Midway along a fixed 40 mm cross shaft, a cleaning head needs a third bearing point that also carries its suction pipework. With the shaft's axis as datum, the block holds a plain bush 44 outside and 50 long, which must run in line with two bushes fixed further out; a plate 70 wide stands against it 27 in front, with M4 screws at ±7, 29 above and ±12, 25 below, and a pipe bracket stands on it 35 above, with M5 screws at ±9, 10 behind the axis. A valve leaves 38 mm of room behind; the load is at most the head's full suction of 2.9 kN, the place is wet, and 50 are made a year.

Three bushes on one shaft bind unless they line up, and the outer two are already fixed. So the bore is 44.3 for a 44 bush. The gap takes retaining compound, which sets with the bush held in line on a mandrel. That is cheaper than boring three separate parts to one axis.

The bush is 50 long in a block 70 wide. It stops against a shoulder 10 mm from one face, where the bore narrows to 41.5 and still clears the shaft. At full suction it sees 2,900 / (40 x 50) = 1.5 MPa.

The block is 54 deep and 67 high, milled from sawn 6061. In front of and behind the bore its walls are 4.85 mm. The M4 threads lie above and below the bore, where they can be 12 deep.

The part in FreeCAD (millimetres):

```python
"""Centre block. The shaft's axis runs along x at y = 0, z = 222.96; y points rearward, and z up from the wall that is cleaned."""

from math import radians, tan
import FreeCAD as App
import Part
from FreeCAD import Vector

WHEEL_D = 300
CHASSIS_PITCH = 3                # degrees; the cross shaft's place is turned nose down about the wheels' axles
SHAFT_Y, SHAFT_Z = 192, 63       # cross shaft, from the axles
PITCH = {3: 0.5, 4: 0.7, 5: 0.8, 6: 1, 8: 1.25, 10: 1.5, 12: 1.75, 16: 2}
DRILL_POINT = 140
LEAD_IN = 0.5
SHAFT_D = 40
CENTRE_BUSH_L = 50
CENTRE_BORE = 44.3
BLOCK_W, BLOCK_D, BLOCK_Z = 70, 54, (191, 258)
PLATE_SCREWS = [(-7, 252), (7, 252), (-12, 198), (12, 198)]
BRACKET_SCREWS = [(-9, -17), (9, -17)]
X, Y, Z = Vector(1, 0, 0), Vector(0, 1, 0), Vector(0, 0, 1)

CHASSIS = App.Placement(Vector(0, 0, WHEEL_D / 2), App.Rotation(X, CHASSIS_PITCH))
SHAFT_AT = CHASSIS.multVec(Vector(0, SHAFT_Y, SHAFT_Z))
HANG_Z = SHAFT_AT.z


def tip(d):
    return d / 2 / tan(radians(DRILL_POINT / 2))


def drill(part, at, way, d, depth):
    """A flat-ended bore from `at`, running along `way`."""
    return part.cut(Part.makeCylinder(d / 2, depth, at, way))


def lead_in(part, at, way, d):
    """A chamfer round the mouth of a bore."""
    return part.cut(Part.makeCone(d / 2 + LEAD_IN, d / 2, LEAD_IN, at, way))


def tap(part, at, way, m, depth):
    """A blind thread, drilled three pitches deeper."""
    pitch = PITCH[m]
    core, floor = round(m - pitch, 1), depth + 3 * pitch
    part = drill(part, at, way, m, depth)
    part = drill(part, at, way, core, floor)
    return part.cut(Part.makeCone(core / 2, 0, tip(core), at + way * floor, way))


# Its bush is bedded in retaining compound, and sets on a mandrel in line with the two outer bushes
low, high = BLOCK_Z
part = Part.makeBox(BLOCK_W, BLOCK_D, high - low, Vector(-BLOCK_W / 2, -BLOCK_D / 2, low))
mouth = Vector(BLOCK_W / 2, 0, HANG_Z)
part = drill(part, mouth, X * -1, SHAFT_D + 1.5, BLOCK_W)
part = drill(part, mouth, X * -1, CENTRE_BORE, (BLOCK_W + CENTRE_BUSH_L) / 2)
part = lead_in(part, mouth, X * -1, CENTRE_BORE)
for x, z in PLATE_SCREWS:
    part = tap(part, Vector(x, -BLOCK_D / 2, z), Y, 4, 12)
for x, y in BRACKET_SCREWS:
    part = tap(part, Vector(x, BLOCK_D / 2 + y, high), Z * -1, 5, 10.5)

result = part.removeSplitter()
Part.show(result)
```
